- Holds a stepper motor on a plastic frame in a desktop robot arm and lets the motor slide to tension its belt.
- Two in each arm, 40 a year.
- Datum: motor axis; the belt pulls toward −x.
- Motor: NEMA 17, 42.3 mm square, pilot Ø22 × 2, four M3 threads 4.5 mm deep on a 31 mm square.
- Frame: a flat seat with M3 threads at (−27.5, ±15.5) and (31, 0). Slots through it, as long as the travel needs, clear the pulley (15 mm wide) and the heads of the motor's four screws (6.2 mm wide). Screws and 7 mm washers go in from the motor's side, with the motor fitted.
- Travel: 1.5 mm each way along x.
- Room: 21 mm above and below the axis on one of the two seats. The other is a track 3 mm deep in which the plate slides: 40.2 mm high from x = −35.3 to 22.75, and 10.2 mm high behind that. On this seat another M3 screw stands at (32, 10).
- Load: up to 82 N of belt pull, 12.5 mm in front of the motor's face.
- The motor may reach 60 °C for an hour; the frame's plastic should see less.

Heat picks the material. A printed plate would creep under the belt's pull beside a 60 °C motor, while 3 mm of aluminium spreads the heat over the frame and stays flat. The shape is a plain outline with holes, so it is laser cut from 5052 sheet, then tumbled and anodised black. No tooling is needed for 40 a year.

On one seat the heat need is missed. In the track the plate lies flush with the frame, and the motor, 42.3 mm square over a track 40.2 mm high, touches the plastic along 1.05 mm above and below. The track's edges must be cut back by 1 mm wherever the motor slides; the 2 mm left still guide the plate.

The plate is 40 mm high. Three slots, 3.4 mm wide, give the 1.5 mm of travel each way. The front pair lies far enough ahead that, with the motor slid fully forward, its body still clears the washers by 1.35 mm. A key can therefore reach the screws with the motor in place.

At the back a tab only 10 mm wide carries the third slot and passes below the frame's other screw. A 22.2 mm hole centres the motor. With M3 × 6 screws, 3 mm of thread enters the motor.

CAD program (CadQuery, mm):

```python
"""Motor plate. NEMA 17 seat. It spreads the motor's heat, and its slots are clamped between washers and inserts, clear of the motor."""

import cadquery as cq

PLAY = 0.2  # of the motor's pilot in its hole, on the diameter
M3_CLEAR = 3.4
MOTOR_S = 42.3
MOTOR_PITCH = 31
MOTOR_PILOT = 22
MOTOR_HOLES = [(a * MOTOR_PITCH / 2, b * MOTOR_PITCH / 2) for a in (-1, 1) for b in (-1, 1)]
PLATE_T, PLATE_H, PLATE_CORNER, PLATE_FRONT, PLATE_BACK, PLATE_TAB, TENSION = 3, 40, 2, -27.5, 31, 10, 1.5  # the motors' sliding plates
PLATE_HOLES = [(PLATE_FRONT, -MOTOR_PITCH / 2), (PLATE_FRONT, MOTOR_PITCH / 2), (PLATE_BACK, 0)]


def plate_outline(play=0, travel=0):
    """A motor plate about its motor's axis, or the room in which it slides."""
    front, back = PLATE_FRONT - TENSION - M3_CLEAR / 2 - PLATE_T - travel, MOTOR_S / 2 + travel
    return (
        cq.Sketch()
        .push([((front + back) / 2, 0)])
        .rect(back - front + play, PLATE_H + play)
        .reset()
        .vertices()
        .fillet(PLATE_CORNER)
        .reset()
        .push([(back, 0)])
        .slot(2 * (PLATE_BACK + TENSION + travel - back), PLATE_TAB + play)
        .reset()
        .clean()
    )


profile = (
    plate_outline()
    .circle((MOTOR_PILOT + PLAY) / 2, mode="s")
    .push(MOTOR_HOLES)
    .circle(M3_CLEAR / 2, mode="s")
    .reset()
    .push(PLATE_HOLES)
    .slot(2 * TENSION, M3_CLEAR, mode="s")
    .reset()
)
plate = cq.Workplane("XY").placeSketch(profile).extrude(PLATE_T)

result = plate
```
